- Job: carries a gantry's leg on up through the corner of its overhead box, to the roof frame.
- Datum: the leg's top end.
- Below: a leg of rectangular tube, 41.3 mm along the machine and 60.3 mm across it.
- Above: a lengthwise roof rail, 41.3 mm deep and 60.3 mm wide, whose top is at 273.5 mm. It runs inward from this corner.
- A cross rail of the roof meets it at a height of 250 mm.
- Load: when a track slides sideways, the post bends across the machine with up to 1,970 N m at its lower end, falling to nothing at the cross rail.
- Outdoors; the corner must not let rain in.
- 240 needed each year.

The bending is greatest where the post meets the leg, so it keeps the leg's outline of 41.3 × 60.3 mm and the joint has no step. With a 4 mm wall the stress is 1,970,000 / 11,300 = 174 MPa, which suits S355. A 2.5 mm wall would give 255 MPa, beyond the yield of plain S235.

The upper end is cut at 45 degrees to meet the roof rail in a mitre. Both tubes are then closed by one weld, with no open end for rain and no cap to add. The post is 253 mm long on its centre line and 273.5 mm on its outer side.

The lower end is square. Two saw cuts make the whole piece, and it is painted with the finished frame.

CAD program (build123d, mm):

```python
"""Corner post."""

import math
from build123d import *

INCH = 25.4
TUBE_W, TUBE_H, TUBE_R = 1.625 * INCH, 2.375 * INCH, 4  # legs, braces, decks, posts and cross members
TUBE_WALL = 2.5
LEG_WALL, LEG_R, END_RAIL_WALL = 4, 5, 3  # in S355; they bear 225 MPa when a laden track slides sideways
RAIL_H, RAIL_WALL = 1.875 * INCH, 2  # box rails, TUBE_W wide
BEAM, BEAM_WALL, BEAM_R = 2.375 * INCH, 4.2, 7
STEM, STEM_WALL, STEM_R = 2 * INCH, 3, 5  # the fork's stem, which slides in the beam with 1.1 of play
PANEL_T = 1.52
SKIN_T = 3.04
CLEAR = {4: 4.5, 5: 5.5, 8: 9, 10: 11, 12: 13.5, 20: 22}  # clearance holes
HEIGHT = 1960
BOX_L = 1300
BOX_W = 2000
DECK_L, DECK_W, DECK_Z = 2000, 330, 435
CARCASS_T = 16
LUG_H = 14
TRACK_T = CARCASS_T + LUG_H
IDLER_D = 260
AXIS_Z = IDLER_D / 2 + TRACK_T
WHEEL_D = 140
WHEEL_Z = TRACK_T + WHEEL_D / 2
TOP_WHEEL_Z = 2 * AXIS_Z - WHEEL_Z
AXLE_D = 1.25 * INCH
BEAM_Z = WHEEL_Z + AXLE_D / 2 + BEAM / 2
BEAM_TOP = BEAM_Z + BEAM / 2
BEAM_X0, BEAM_X1, BEAM_MITRE = -630, 657, 20
CROSS_Z, CROSS_TOP = BEAM_TOP + TUBE_H / 2, BEAM_TOP + TUBE_H
CROSS_U = DECK_W / 2 - SKIN_T
POST_U = (DECK_W - TUBE_H) / 2
DECK_FRAME_Z = DECK_Z - SKIN_T - TUBE_H / 2
POST_L = DECK_FRAME_Z - TUBE_H / 2 - CROSS_TOP
FISH_STEP = 65
FISH_Z = [CROSS_Z + k * FISH_STEP for k in range(3)]
SLEEVE_HOLE = 22.5
BRACKET_U = 350
STUB_L = TOP_WHEEL_Z - AXLE_D / 2 - BEAM_TOP
STEM_L = 260
LEG_X = (BOX_L - TUBE_W) / 2
LEG_TOP, LEG_HOLES, LEG_HOLE_D = 1685, (890, 980, 1165), 12
DRAIN_H, DRAIN_D = 9, 6  # at each leg's foot, for the rain that the cross holes let in
LONG_LEAN, LONG_REACH, SIDE_LEAN, SIDE_REACH = 45, 348, 20, 125
FRAME_TOP = HEIGHT - PANEL_T
TOP_RAIL_L = 750
INSIDE_X, INSIDE_Y = BOX_L / 2 - TUBE_W, BOX_W / 2 - TUBE_H
RAIL_HOLE_STEP = 272
RAIL_HOLES = [(k - 1.5) * RAIL_HOLE_STEP for k in range(4)]
MOUNT_X = 315
MOUNT_HOLE = 11
RUNNER_W = 1.5 * INCH
RUNNER_H = 0.875 * INCH
RUNNER_Y0 = -690
RUNNER_Y1 = 975
RUNNER_L = RUNNER_Y1 - RUNNER_Y0
UP = (Align.CENTER, Align.CENTER, Align.MIN)
ALONG_Y = (90, 0, 0)


def sin(degrees):
    return math.sin(math.radians(degrees))


def cos(degrees):
    return math.cos(math.radians(degrees))


def tan(degrees):
    return math.tan(math.radians(degrees))


FRAME_TUBE = (TUBE_W, TUBE_H, TUBE_WALL, TUBE_R)
LEG_TUBE = (TUBE_W, TUBE_H, LEG_WALL, LEG_R)
RAIL_TUBE = (TUBE_W, RAIL_H, RAIL_WALL, TUBE_R)


def brace_length(depth, lean, reach):
    return reach / sin(lean) - depth / 2 * (tan(lean) + 1 / tan(lean))


def bolt_holes(*spots):
    return [(z, SLEEVE_HOLE, "through x") for z in spots]


CROSS_BOLTS = bolt_holes(CROSS_U - POST_U, CROSS_U + POST_U)
TUBES = {
    "Track beam": ((BEAM, BEAM, BEAM_WALL, BEAM_R), BEAM_X1 - BEAM_X0, (0, BEAM_MITRE), []),
    "Front cross member": (FRAME_TUBE, 2 * CROSS_U, (0, 0), CROSS_BOLTS + [(CROSS_U, CLEAR[20], "through x")]),
    "Cross member": (FRAME_TUBE, 2 * CROSS_U, (0, 0), CROSS_BOLTS),
    "Rear cross member": (FRAME_TUBE, CROSS_U + BRACKET_U, (0, 0), CROSS_BOLTS),
    "Bracket tube": (FRAME_TUBE, BRACKET_U - BEAM / 2, (0, 0), []),
    "Top axle stub": (FRAME_TUBE, STUB_L, (0, 0), []),
    "Fork stem": ((STEM, STEM, STEM_WALL, STEM_R), STEM_L, (0, 0), []),
    "Deck post": (FRAME_TUBE, POST_L, (0, 0), bolt_holes(*[z - CROSS_TOP for z in FISH_Z[1:]])),
    "Deck rail": (FRAME_TUBE, DECK_L - TUBE_W, (-45, 45), []),
    "Deck end": (FRAME_TUBE, DECK_W - TUBE_W, (-45, 45), []),
    "Deck cross tube": (FRAME_TUBE, DECK_W - 2 * TUBE_W, (0, 0), []),
    "Leg": (LEG_TUBE, LEG_TOP - DECK_Z, (0, 0), [(DRAIN_H, DRAIN_D, "underside"), *[(z - DECK_Z, LEG_HOLE_D, "through y") for z in LEG_HOLES]]),
    "Long brace": (FRAME_TUBE, brace_length(TUBE_W, LONG_LEAN, LONG_REACH), (-LONG_LEAN, 90 - LONG_LEAN), []),
    "Side brace": ((TUBE_H, TUBE_W, TUBE_WALL, TUBE_R), brace_length(TUBE_H, SIDE_LEAN, SIDE_REACH), (-SIDE_LEAN, 90 - SIDE_LEAN), []),
    "Corner post": (LEG_TUBE, FRAME_TOP - TUBE_W / 2 - LEG_TOP, (0, 45), []),
    "Corner rail": (FRAME_TUBE, LEG_X - TOP_RAIL_L / 2, (0, 45), []),
    "Top rail": (FRAME_TUBE, TOP_RAIL_L, (0, 0), []),
    "Long rail": (RAIL_TUBE, 2 * INSIDE_X, (0, 0), [(INSIDE_X + x, MOUNT_HOLE, "underside") for x in RAIL_HOLES]),
    "End rail": ((TUBE_W, RAIL_H, END_RAIL_WALL, LEG_R), 2 * INSIDE_Y, (0, 0), []),
    "Centre rail": (RAIL_TUBE, BOX_W - 2 * TUBE_W, (0, 0), []),
    "Grid rail": (RAIL_TUBE, INSIDE_X - TUBE_W / 2, (0, 0), [(MOUNT_X - TUBE_W / 2, MOUNT_HOLE, "underside")]),
    "Runner": ((RUNNER_W, RUNNER_H, RAIL_WALL, TUBE_R), RUNNER_L, (0, 0), []),
}
name = "Corner post"

(w, h, wall, corner), length, (start, end), holes = TUBES[name]
spare = 2 * w
with BuildPart() as tube:
    with BuildSketch(Plane.XY.offset(-spare)):
        RectangleRounded(w, h, corner)
        RectangleRounded(w - 2 * wall, h - 2 * wall, corner - wall, mode=Mode.SUBTRACT)
    extrude(amount=length + 2 * spare)
    split(bisect_by=Plane((0, 0, 0), z_dir=(-sin(start), 0, cos(start))), keep=Keep.TOP)
    split(bisect_by=Plane((0, 0, length), z_dir=(-sin(end), 0, cos(end))), keep=Keep.BOTTOM)
    for z, d, way in holes:
        with Locations((0, 0, z)):
            Cylinder(d / 2, spare, rotation=(0, 90, 0) if way == "through x" else ALONG_Y, align=UP if way == "underside" else Align.CENTER, mode=Mode.SUBTRACT)

result = tube.part
```
